At the top of a robot's column two chain wheels turn on one shaft. They need a cover against dust and objects that fall from above.

- Datum: the cap plate's top, z = 0. x runs from the shaft's axis toward the rear, y along the shaft.
- The shaft lies at z = 83. Wheels and chains sweep 82 mm radius and reach y = ±48.
- The cap takes M5 threads and ends at x = −117 in front.
- Two screw heads stand on the cap from y = ±74 outward, between x = 77 and 93.
- Bearing stands, 125 mm wide, rise beyond y = ±100. Both ends may stay open, because a fence keeps people away.
- It must come off from above for chain service. Total height counts, as halls are low.
- No load but its own weight and dust. One per robot, 150 a year.

Since the ends may stay open, a single folded strip over the wheels will do, and it needs no end walls or welds. It is laser-cut from 1.5 mm galvanised sheet, which needs no paint, and bent four times.

The top lies at z = 175. The chain reaches 165, so 8.5 mm stay free under the sheet, and the hood adds no more height than that asks. The upper front bend has a 45 mm inside radius and still clears the chain by 21 mm. The other three bends are tight, 1.5 mm inside.

The strip is 144 mm wide. This covers the wheels with 24 mm to spare on each side and passes the two screw heads by 2 mm. Two outward feet, 22 mm long, take four M5 screws from above, so the hood lifts straight off. The front foot ends flush with the cap.

The model, in OpenSCAD:

```openscad
// Hood. In this program the chain wheels' shaft lies at x = -115, not at x = 0.

$fn = 180;
eps = 0.01;

CLEAR_5 = 5.5;

HOOD_W = 144;
HOOD_H = 175;
HOOD_FRONT = -210;
HOOD_REAR = -26;
HOOD_FOOT = 22;
HOOD_R = 45;
SHEET = 1.5;
SHEET_R = 1.5;
HOOD_SCREWS = [for (x = [HOOD_FRONT - 13, HOOD_REAR + 13], y = [-50, 50]) [x, y]];

function unit(v) = v / norm(v);
function left(v) = [-v.y, v.x];

// The arc of a square bend at b, on the way from a to c; r is the middle line's
// radius, and side the distance to the left of that line.
function bend(a, b, c, r, side) =
    let (
        u = unit(b - a),
        v = unit(c - b),
        centre = b + (v - u) * r,
        radius = r - sign(cross(u, v)) * side,
        steps = ceil($fn / 4)
    )
    [for (i = [0 : steps])
        let (angle = 90 * i / steps)
        centre + radius * (u * sin(angle) - v * cos(angle))];

// One face of the sheet, from the path's start to its end.
function face(path, radii, side) =
    let (n = len(path))
    concat(
        [path[0] + side * left(unit(path[1] - path[0]))],
        [for (i = [1 : n - 2])
            each bend(path[i - 1], path[i], path[i + 1], radii[i - 1], side)],
        [path[n - 1] + side * left(unit(path[n - 1] - path[n - 2]))]
    );

// The section of a bent sheet: its middle line, and the inside radius of each bend.
module strip(path, t, radii) {
    middle = [for (r = radii) r + t / 2];
    one = face(path, middle, t / 2);
    other = face(path, middle, -t / 2);
    polygon(concat(one, [for (i = [len(other) - 1 : -1 : 0]) other[i]]));
}

module hood_section() {
    low = SHEET / 2;
    top = HOOD_H - SHEET / 2;
    strip(
        [
            [HOOD_FRONT - HOOD_FOOT, low],
            [HOOD_FRONT, low],
            [HOOD_FRONT, top],
            [HOOD_REAR, top],
            [HOOD_REAR, low],
            [HOOD_REAR + HOOD_FOOT, low]
        ],
        SHEET,
        [SHEET_R, HOOD_R, SHEET_R, SHEET_R]
    );
}

module hood() {
    difference() {
        rotate([90, 0, 0])
            linear_extrude(HOOD_W, center = true)
                hood_section();
        for (p = HOOD_SCREWS)
            translate([p.x, p.y, -eps])
                cylinder(d = CLEAR_5, h = SHEET + 2 * eps);
    }
}

hood();
```
